The tail of a linear lift motor hangs from a robot's beam at 33 degrees under level and tilts about 2 degrees on a 17 mm pin, and this part closes the motor's aluminium rear tube and joins it to that pin. Measured from the pin's axis down the tube, a 10 mm cross post for two shock cords sits at 31 mm, the tube (50.8 mm outside, 3 mm wall) begins at 45 mm, and a 40 x 8 mm latch magnet on a 5 mm rubber pad must have its face at 52.1 mm. The pin's bearings leave 58 mm between their rings, the beam's face is 24 mm behind the pin, the motor pulls with up to 1,061 N and the cords with 320 N, and two are needed a year in the open.

Pin, post, tube and magnet all meet within 53 mm, so one block milled from 6061-T6 replaces a stack of welded plates, and it welds to the aluminium tube. The 1.4 kN load is small for it; the neighbours set the shape.

The block is 58 mm wide and fills the space between the bearing rings, which keeps it centred. Seen from the side it tapers from 58 mm at the tube to a rounded eye at the pin. The eye clears the beam by about 4 mm as the lift tilts.

Both cross holes are reamed in one set-up, so that pin and post are parallel and the cords pull evenly. The tube stands 6 mm deep in a 51 mm socket, which locates it for welding.

Below that, a 40.6 mm pocket goes down to 39.1 mm from the pin and puts the magnet's face where it's wanted. It leaves 3.1 mm of metal over the post's hole.

CAD program (CadQuery, mm):

```python
"""Tube cap. x down the shaft, z along the trunnion."""

import cadquery as cq

JOURNAL = 17
RING_REACH = 16
LIFT_BLOCK_X = 45
STROKE = 330.2
SHAFT_L = 762
MOTOR_AT = 411
NOSE = 12.7
BUFFER_T = 11
SHAFT_TIP = MOTOR_AT - NOSE - BUFFER_T - STROKE + SHAFT_L
COLLAR_T = 5
LATCH_D = 40
LATCH_T = 8
LATCH_PAD_T = 5
LATCH_FLOOR = SHAFT_TIP - SHAFT_L - COLLAR_T - LATCH_T - LATCH_PAD_T
TUBE_AT, TUBE_D, CAP_L, CAP_EYE = 45, 50.8, 51, 17
CAP_W = 2 * (LIFT_BLOCK_X - RING_REACH)
STRAP_POST_AT = 31
STRAP_POST_D = 10

CAP_OUTLINE = [(-CAP_EYE, -CAP_EYE), (CAP_L - 22, -CAP_W / 2), (CAP_L, -CAP_W / 2), (CAP_L, CAP_W / 2), (CAP_L - 22, CAP_W / 2), (-CAP_EYE, CAP_EYE)]

cap = (
    cq.Workplane("XY")
    .workplane(offset=-CAP_W / 2)
    .polyline(CAP_OUTLINE)
    .close()
    .extrude(CAP_W)
    .edges("|Z exc (<X or >X)")
    .fillet(20)
    .edges("|Z and <X")
    .fillet(14)
)
cap = cap.faces(">Z").workplane(origin=(0, 0, 0)).hole(JOURNAL)
cap = cap.faces(">Z").workplane(origin=(STRAP_POST_AT, 0, 0)).hole(STRAP_POST_D)
cap = (
    cap.faces(">X")
    .workplane(origin=(0, 0, 0))
    .cboreHole(LATCH_D + 0.6, TUBE_D + 0.2, CAP_L - TUBE_AT, depth=CAP_L - LATCH_FLOOR)
)

result = cap
```
